The steering joint of an articulated machine turns on a 40 mm pin in two taper roller bearings. Rings are needed to complete the clamped stack on that pin.

- Between each bearing's inner ring and the frame ear beside it is a gap of 11.28 mm nominal. Welding makes it vary, and it must be filled without slack.
- A rotary seal for a 60 mm shaft runs on the ring in each gap. The joint swings slowly, 38° each way.
- Outside the upper ear, the pin's plain shank and thread relief stand out 10.15 mm. The nut must be held off beyond them. Its face is 50 mm across.
- The nut clamps the stack with 38 kN.
- Greased inside, wet and gritty outside.

Three places on each machine, 360 rings a year, preferably one item.

One ring serves all three places. Two fill the gaps beside the bearings, and the third lifts the nut 11.28 mm, just past the 10.15 mm of shank and relief.

The neighbours give the diameters: a 40.1 mm bore slides over the pin, and the 60 mm outside is the seal's track. I turn it from C45 tube, part it off and face it to length, so the two inner rings can be matched to the gaps measured after welding.

The nut's face is the smallest contact. Between the bore's chamfer and 50 mm it has about 600 mm², so 38 kN presses at 64 MPa, far below yield. The seal only swings slowly, so the track isn't hardened. Chamfers of 0.8 mm on all edges lead the seal's lip on.

CAD program (CadQuery, mm):

```python
"""Kingpin spacer."""

import cadquery as cq

T10 = 9.53
FRAME_LOW = 388
FRAME_TOP = 488
RAIL_H = FRAME_TOP - FRAME_LOW
EAR_GAP = RAIL_H + 2 * T10
KINGPIN_D = 40
KNUCKLE_SHOULDER = 28.5
SEAL_D = 60

SPACER_Z = KNUCKLE_SHOULDER + 19.75
SPACER_L = EAR_GAP / 2 - SPACER_Z

result = (
    cq.Workplane("XY")
    .circle(SEAL_D / 2)
    .circle((KINGPIN_D + 0.1) / 2)
    .extrude(SPACER_L)
    .faces("<Z or >Z")
    .edges()
    .chamfer(0.8)
)
```
